Inside a folding toy drone, the release button needs a fixed stop above it. The same piece keeps four folded propellers in line and presses a foam pad on a sensor.

Axis z, face towards −y, mm:

- Supports: bosses at x = ±14.8, top z = 13, for 1.4 × 6 screws.
- Return spring: 5.2 across, upper end at z = 13.55.
- A 3.8 spigot rises to the same height and pushes with up to 50 N. A 2 mm rod runs on through it.
- Propellers: blades upright, 6.9 from the axis at 45° to x, hub centres at z = 28. Near z = 13 a blade is up to 5.9 wide. It swings in from outside, and must end within 4° of upright.
- Foam pad: 3.6 square, back face at y = −11, centre x = 2.4, z = 27.1.
- Number needed: 50,000 a year.

The 50 N stop load sizes the beam. It spans 29.6 mm between the screws, is 1.6 mm wide and 7 mm deep near the middle, and tapers towards the ends. Beside the central tube the moment is 25 N × 10.9 mm = 272 N mm, which gives about 21 MPa. ABS carries that for an occasional hard push.

The central tube has a 5.8 mm bore that guides the spring, and a roof with a hole for the rod.

At z = 13 a 1.1 mm plate spreads out into four forks. Each is 7.6 mm wide, so a blade has about 0.85 mm a side at 14 mm from its hub, or 3.5°. The mouths flare at 30° and turn a crooked blade straight as its arm closes.

An upright finger at y = −11 backs the foam pad. All of this draws along z, so one injection mould without slides makes it.

CAD program (CadQuery, mm):

```python
"""Spring bridge."""

import math
import cadquery as cq

WALL = 1.0
RIB = 0.9
DRAFT = 0.6  # degrees
LEAN = math.tan(math.radians(DRAFT))
ARM_ANGLES = (45, 135, 225, 315)
CLEAR_D = 1.7
LEAF_Z = 7.75
LEAF_T = 0.8
ROD_D = 2
RETURN_D = 5.2
RETURN_FITTED = 5
BRIDGE_X, BRIDGE_Z, BRIDGE_TOP, BRIDGE_W, BRIDGE_SKIRT, BRIDGE_PAD = 14.8, 13, 20, 1.6, 3, 2.5
BRIDGE_ROOF = LEAF_Z + LEAF_T + RETURN_FITTED
PARK_HALF, PARK_T, PARK_X0, PARK_X1, PARK_W, PARK_FLARE = 12.5, 1.1, 5.2, 9.5, 7.6, 30  # plate with four forks; each keeps a folded blade within 4 degrees
BOARD_T = 0.8
CONTROL_Y = -15.25
CONTROL_Z0 = 19.5
BARO_AT, BARO_H, BARO_PAD, BARO_PAD_T, BARO_SQUEEZE, FINGER_W = (-2.4, 7.6), 0.95, 3.6, 3, 0.5, 2.6
FINGER_Y = CONTROL_Y + BOARD_T + BARO_H - BARO_SQUEEZE + BARO_PAD_T  # face of the bridge's finger that carries the barometer's pad


def drafted(x0, x1, y0, y1, top, foot):
    """A wall that has this outline at the height top and widens by the draft down to the height foot."""
    spread = 2 * (top - foot) * LEAN
    return (
        cq.Workplane("XY", origin=((x0 + x1) / 2, (y0 + y1) / 2, foot))
        .rect(x1 - x0 + spread, y1 - y0 + spread)
        .extrude(top - foot, taper=DRAFT)
    )


def across(outline, width):
    """An (x, z) outline drawn out to both sides of the plane y = 0, width in all."""
    return cq.Workplane("XZ").polyline(outline).close().extrude(width / 2, both=True)


def pin(d, x, top, foot):
    """A round boss or core pin at x that is d across at the height top and widens by the draft towards foot."""
    way = cq.Vector(0, 0, 1 if top > foot else -1)
    height = abs(top - foot)
    return cq.Solid.makeCone(d / 2 + height * LEAN, d / 2, height, cq.Vector(x, 0, foot), way)


def parking_plate():
    """Four forks for the lower blades. Their flared mouths turn a blade straight as its arm shuts."""
    mouth = PARK_W / 2 + PARK_HALF * math.tan(math.radians(PARK_FLARE))
    side = [(PARK_X0, PARK_W / 2), (PARK_X1, PARK_W / 2), (PARK_X1 + PARK_HALF, mouth)]
    base = cq.Workplane("XY", origin=(0, 0, BRIDGE_Z))
    plate = base.rect(2 * PARK_HALF, 2 * PARK_HALF).extrude(PARK_T)
    fork = base.polyline([(x, -y) for x, y in side] + side[::-1]).close().extrude(PARK_T)
    for angle in ARM_ANGLES:
        plate = plate.cut(fork.rotate((0, 0, 0), (0, 0, 1), angle))
    return plate.edges("|Z").fillet(0.5)


bore, rod_way = RETURN_D + 0.6, ROD_D + 0.5
pad_top, pad_r = BRIDGE_Z + BRIDGE_PAD, CLEAR_D / 2 + 1.3
end = BRIDGE_X - pad_r + 0.4
side_view = [(BRIDGE_X, BRIDGE_Z), (BRIDGE_X, pad_top), (end, pad_top), (end - 0.3, pad_top + 1.5), (bore / 2 + RIB, BRIDGE_TOP)]
pads = cq.Workplane("XY", origin=(0, 0, BRIDGE_Z)).pushPoints([(BRIDGE_X, 0), (-BRIDGE_X, 0)])
skirt_foot = BRIDGE_ROOF - BRIDGE_SKIRT

bridge = (
    drafted(-BRIDGE_X, BRIDGE_X, -BRIDGE_W / 2, BRIDGE_W / 2, BRIDGE_TOP, BRIDGE_Z)
    .intersect(across(side_view + [(-x, z) for x, z in reversed(side_view)], bore))
    .union(pin(rod_way + 2 * WALL + 0.3, 0, BRIDGE_TOP, BRIDGE_ROOF))
    .union(pads.circle(pad_r).extrude(BRIDGE_PAD))
    .cut(pads.circle(CLEAR_D / 2).extrude(BRIDGE_PAD))
    .union(cq.Workplane("XY", origin=(0, 0, skirt_foot)).circle(bore / 2 + WALL).extrude(BRIDGE_SKIRT + WALL))
    .faces("<Z").edges().fillet(0.3)
    .union(parking_plate())
)

# rib along the plate's front and rear lobes, between the forks
bridge = bridge.union(drafted(-WALL / 2, WALL / 2, 0.5 - PARK_HALF, PARK_HALF - 0.5, pad_top, BRIDGE_Z))

finger_x, finger_top = -BARO_AT[0], CONTROL_Z0 + BARO_AT[1] + BARO_PAD / 2
bridge = (
    bridge
    .union(drafted(finger_x - FINGER_W / 2, finger_x + FINGER_W / 2, FINGER_Y, FINGER_Y + PARK_T, finger_top, BRIDGE_Z))
    .union(drafted(0, finger_x, FINGER_Y + 0.05, FINGER_Y + PARK_T - 0.05, pad_top, BRIDGE_Z))
    .cut(pin(bore, 0, BRIDGE_ROOF, skirt_foot))
    .cut(pin(rod_way, 0, BRIDGE_ROOF, BRIDGE_TOP))
    .cut(cq.Solid.makeCone(rod_way / 2 + 0.2, rod_way / 2 - 0.1, 0.3, cq.Vector(0, 0, BRIDGE_ROOF)))
)

result = bridge
```
